Wires pass through the middle of a robot joint, inside a motor shaft that spins at 2,020 rpm. Design the tube that keeps them off it. The tube turns slowly with the joint's output and also carries the magnet ring that measures the output's angle.

Distances along the axis, from the output flange's outer face:
- 0 to 9.5 mm: the flange's 16 mm bore, which must hold the tube. Its inner face, at 9.5 mm, is flat; the shaft's nose begins at 11 mm. Up to there 20 mm diameter is free.
- 11 to 146.6 mm: the shaft, bored 17 mm. Its last 8 mm hold a bronze bush of 16 mm bore.
- 147.6 to 151.8 mm: the magnet ring's hub, bored 15.9 mm, which stops on the tube's end.

A 4.2 mm bundle and a 1.6 mm pair go through, and twist. A flanged nylon edge bush for a 14 mm bore, glued 6 mm deep into the tube's end at the flange, guards them there; at the other end the magnet ring's rounded lip does. Make 2,000 a year.

The flange bore is only 9.5 mm long, while the magnet ring sits some 140 mm beyond it. A plain press fit could stand askew. So a collar, 19 mm across and 1 mm thick, stops on the flange's inner face: it sets the depth and squares the tube. It ends 0.5 mm short of the shaft's nose.

The press seat is 16.04 mm. The shank is 15.88 mm, which gives 0.12 mm of play in the bush and takes the magnet ring's hub. The bush only steadies the tube, so it doesn't fight the flange over the axis. Elsewhere 0.56 mm separates tube and shaft all round.

The bush rubs at about 1.7 m/s, so the outside is ground. Stainless steel 304 needs no coating that could wear off there. A 14 mm bore takes the edge bush and leaves the wires room to twist, and its ends are chamfered.

The collar decides the process: it is turned from thick-walled tube.

CAD program (OpenSCAD, mm):

```openscad
// Large wire tube. Turns with the output, keeps the wires off the rotor shaft and carries the output's magnet ring. It is pressed into the flange
// up to its collar, which sets its depth and squares it; the rotor's tail bush only steadies it. z = -15 is the flange's outer face.

$fn = 96;

TIGHT = 0.01;
GAP = 2;  // from a housing's end to its neighbour's socket
OUTPUT_Z = -1.5;  // face of the circular spline
SEAL_WIDTH = 4;
WAVE_HEIGHT = 1;
BOARD_RISE = 14;  // from the rear bearing
WIRE_COLLAR = 1.5;  // the wire tube's collar, on the radius
WIRE_COLLAR_THICK = 1;
TAIL_PLAY = 0.06;  // the wire tube's play in the tail bush, on the radius
BOARD_THICK = 1.6;
RING_RISE = 7;  // above the board
RING_HUB = 4.2;  // height of the ring with its hub

socket_length = 13;
gear_z = 36;
stack = 26;
overhang = 8;
bearing_width = 12;
tube_r = 8;

// z runs from the output end to the cap
front_z = gear_z + 1 + SEAL_WIDTH + WAVE_HEIGHT;
stack_z = front_z + bearing_width + 1 + overhang;
rear_z = stack_z + stack + overhang + 1;
seat_z = rear_z + bearing_width;
board_z = seat_z + BOARD_RISE;
board_top = board_z + BOARD_THICK;
tube_top = board_top + RING_RISE + RING_HUB;
flange_z = -GAP - socket_length;

SEAL_FLOOR_Z = OUTPUT_Z - SEAL_WIDTH;  // in the output flange: the nose seal and the wire tube's collar lie on it

stock = 0;

bore_r = tube_r - 1;
collar_r = tube_r + WIRE_COLLAR;
collar_top = SEAL_FLOOR_Z + WIRE_COLLAR_THICK;
seat_r = tube_r + 2 * TIGHT + stock;  // press seat
shank_r = tube_r - TAIL_PLAY + stock;

module tube() {
    rotate_extrude()
        polygon([
            [bore_r, flange_z + 0.3],
            [bore_r + 0.3, flange_z],
            [seat_r - 0.3, flange_z],
            [seat_r, flange_z + 0.3],
            [seat_r, SEAL_FLOOR_Z],
            [collar_r, SEAL_FLOOR_Z],
            [collar_r, collar_top],
            [shank_r, collar_top],
            [shank_r, tube_top - 0.3],
            [shank_r - 0.3, tube_top],
            [bore_r + 0.2, tube_top],
            [bore_r, tube_top - 0.2]
        ]);
}

tube();
```
